Fog leaves a disinfection robot above beds and desks. This part carries it up from the robot's top to a turning outlet.

- Foot: a round socket, 75.2 mm across and 23 mm deep, its floor 705 mm above the room's floor. The joint is permanent and fog-tight.
- Outlet: slips over the top by 18 mm. It seals and turns on an O-ring, 75 × 2 mm, in a groove 78.6 mm across, 7 mm below the top end. The ring must go on without being cut.
- The outlet's mouths are 67 mm above this part's top end, and its highest point is 80 mm above it.
- The mouths must be at least 1,100 mm above the floor, and the robot at most 1,400 mm high.
- Someone may lean on the top with 50 N.
- Inside: disinfectant fog at about 100 Pa, and drops running back down.
- A thousand a year, at low cost.

Socket and O-ring both ask for an outside of 75 mm, and that is a standard PVC pipe. It resists disinfectant, bonds to the foot with solvent cement and needs no tool, only a saw.

The heights allow 328 to 615 mm of length. At 475 mm it lies near the middle, with the mouths at 705 + 475 + 67 = 1,247 mm.

A 2 mm wall is enough. A 50 N push at the top, 452 mm above the socket's mouth, bends the pipe by 50 × 452/8,150 = 2.8 MPa.

The only machining is a lead-in on the top end, 2 mm long at 20°. It narrows the edge to 73.5 mm. The O-ring is about 74.6 mm inside when it lies in its groove, so it slides over the edge instead of being shaved by it. The 71 mm bore is plain, and drops run straight back down.

The part in OpenSCAD (millimetres):

```openscad
// Mast. It stands upright; z = 0 is its lower end, on the socket's floor, 705 mm above the room's floor.

$fn = 96;

mast_d = 75;  // 75 mm PVC pipe
mast_wall = 2;
mast_l = 475;
mast_lead_in = [2, 20];  // length and degrees, for the outlet's O-ring

r = mast_d / 2;
length = mast_lead_in[0];
angle = mast_lead_in[1];

rotate_extrude()
    polygon([
        [r - mast_wall, 0],
        [r, 0],
        [r, mast_l - length],
        [r - length * tan(angle), mast_l],
        [r - mast_wall, mast_l]
    ]);
```
